The hollow handle of a camera gimbal needs an end cap that also holds accessories. The handle's end is a rounded outline of 42.2 x 33.2 mm. Its opening is 34.6 x 27.2 mm with 12.5 mm corners; all sizes are from the end face, and positions run along the long side from the handle's axis, with the opening's middle at -1.6 mm. The cap must offer an ISO 518 shoe that is entered from the long side's -23 mm end. It also holds a steel 1/4-20 socket with a 9 mm neck 3.1 mm long and a 13 mm flange, which has to resist being pulled outwards. A 0.3 kg light, with its centre 50 mm out, may hang sideways in the shoe. Sweat and knocks are normal. 200,000 a year are made.

The shoe's thin lips decide the material. The light makes 0.3 x 9.81 x 0.05 = 0.15 N m, or about 10 N on one lip. The lip overhangs at most 3.25 mm, is 18 mm long and at least 1.35 mm thick: 10 x 3.25/5.5 = 5.9 MPa. PA6-GF30 carries that easily and resists sweat, so a metal shoe is not needed.

- The cap is a 2.2 mm plate that follows the handle's outline, with a pad raised to 6 mm for shoe and socket.
- The shoe's slot tapers from 19.1 x 2.45 mm at its mouth, so a side core pulls out and the accessory loses play as it goes in.
- The socket goes in from inside at 7.5 mm. Its flange bears on a 3.1 mm shoulder, so a pull on the thread presses it against the cap.
- A hollow rim, 2.5 mm deep, centres the cap in the handle and gives the adhesive a second face.

The model, in FreeCAD:

```python
"""Handle cap."""

import math
import FreeCAD as App
import Part
from FreeCAD import Vector

DRAFT = 1.0
FINE_DRAFT = 0.6
SOCKET_D = 9
SOCKET_NECK = 3.1
SOCKET_FLANGE = 13
HANDLE_END = (18.8, 16.6, 16.5, 15.5)
HANDLE_FLARE = 4.6
SHOE_MOUTH, SHOE_L, SHOE_GAP = (19.1, 2.45), 18, 12.6  # ISO 518 accessory shoe: its draft leaves 18.7 x 2.07 at the stop


def outline(arcs, z, inset=0.0):
    """A wire of arcs (u, v, radius, start angle, end angle) joined by lines, offset inwards by inset. Clockwise arcs are inner corners."""
    corners = []
    for u, v, r, start, end in arcs:
        r -= math.copysign(inset, end - start)
        angles = [math.radians(a) for a in (start, (start + end) / 2, end)]
        corners.append([Vector(u + r * math.cos(a), v + r * math.sin(a), z) for a in angles])
    edges = []
    for corner, following in zip(corners, corners[1:] + corners[:1]):
        edges += [Part.Arc(*corner).toShape(), Part.makeLine(corner[2], following[0])]
    return Part.Wire(edges)


def slab(arcs, start, end, draft):
    """A solid along z, narrowing from start to end."""
    inset = abs(end - start) * math.tan(math.radians(draft))
    return Part.makeLoft([outline(arcs, start), outline(arcs, end, inset)], True, True)


def nose(z, root, tip, half, long, wide, draft=1.2):
    """The edges of half a section: drafted flanks from x = root, two elliptic corners, and the flat between them at x = tip."""
    way, k = math.copysign(1, tip - root), 0.5523
    lean = math.tan(math.radians(draft))
    side = half - lean * (abs(tip - root) - long)
    flat, edges = max(side - wide, 0.3), []
    for s in (1, -1):
        bend = [
            Vector(tip - way * long, s * side, z),
            Vector(tip - way * long * (1 - k), s * (side - lean * long * k), z),
            Vector(tip, s * (flat + (side - flat) * k), z),
            Vector(tip, s * flat, z),
        ]
        curve = Part.BezierCurve()
        curve.setPoles(bend)
        edges.append([Part.makeLine(Vector(root, s * half, z), bend[0]), curve.toShape()])
    return [*edges[0], Part.makeLine(Vector(tip, flat, z), Vector(tip, -flat, z)), *edges[1][::-1]]


def handle_side(z, inset, way):
    half, wide, long, corner = HANDLE_END
    flare = HANDLE_FLARE * (way < 0)
    return nose(z, 0, way * (half - inset + flare), wide - inset, long - inset + flare, corner - inset)


def handle_section(z, inset):
    return Part.Wire(handle_side(z, inset, 1) + handle_side(z, inset, -1)[::-1])


def handle_mouth(inset=0.0):
    r = 12.5
    u, v = 34.6 / 2 - r, 27.2 / 2 - r
    return [
        (-1.6 - u, -v, r - inset, 180, 270),
        (-1.6 + u, -v, r - inset, 270, 360),
        (-1.6 + u, v, r - inset, 0, 90),
        (-1.6 - u, v, r - inset, 90, 180),
    ]


CAP_SOCKET_X, CAP_T, CAP_H, CAP_SHOE_X = 7.5, 2.2, 6, -19


def cap_shoe(reach=0):
    w, h = SHOE_MOUTH

    def slot(x, inset):
        y, z0, z1 = w / 2 - inset, CAP_T + inset, CAP_T + h - inset
        return Part.makePolygon([Vector(x, -y, z0), Vector(x, y, z0), Vector(x, y, z1), Vector(x, -y, z1), Vector(x, -y, z0)])

    inset = SHOE_L * math.tan(math.radians(FINE_DRAFT))
    drafted = Part.makeLoft([slot(CAP_SHOE_X, 0), slot(CAP_SHOE_X + SHOE_L, inset)], True, True)
    entry = Part.makeBox(6 + reach, w, h, Vector(CAP_SHOE_X - 6 - reach, -w / 2, CAP_T))
    return drafted.fuse(entry)


# Shoe block and socket boss in one outline; the inner corners between them start almost sharp
SHOE_END, SHARP = CAP_SHOE_X + SHOE_L + 2, 0.005
body = [
    (CAP_SHOE_X + 2.5, -11.8 + 2.5, 2.5, 180, 270),
    (SHOE_END - 2.5, -11.8 + 2.5, 2.5, 270, 360),
    (SHOE_END + SHARP, -8 - SHARP, SHARP, 180, 90),
    (8, 0, 8, -90, 90),
    (SHOE_END + SHARP, 8 + SHARP, SHARP, 270, 180),
    (SHOE_END - 2.5, 11.8 - 2.5, 2.5, 0, 90),
    (CAP_SHOE_X + 2.5, 11.8 - 2.5, 2.5, 90, 180),
]

cap = Part.makeLoft([handle_section(z, inset) for z, inset in ((0, 0), (CAP_T, 0.9))], True, True)
cap = cap.fuse(slab(body, 0, CAP_H, 3)).removeSplitter()
cap = cap.cut(Part.makeBox(CAP_SHOE_X + SHOE_L + 25, SHOE_GAP, CAP_H - CAP_T - 1, Vector(-25, -SHOE_GAP / 2, CAP_T + 1)))
cap = cap.cut(cap_shoe())
cap = cap.fuse(slab(handle_mouth(0.1), 0, -2.5, 12)).removeSplitter()
cap = cap.cut(slab(handle_mouth(1.8), -2.5, 0, DRAFT))

flange_r = (SOCKET_FLANGE + 0.3) / 2
flange_h = CAP_H - SOCKET_NECK + 3
cap = cap.cut(Part.makeCone(flange_r, flange_r - flange_h * math.tan(math.radians(FINE_DRAFT)), flange_h, Vector(CAP_SOCKET_X, 0, -3)))
cap = cap.cut(Part.makeCylinder(SOCKET_D / 2, CAP_H, Vector(CAP_SOCKET_X, 0, 0)))

result = cap.removeSplitter()
Part.show(result)
```
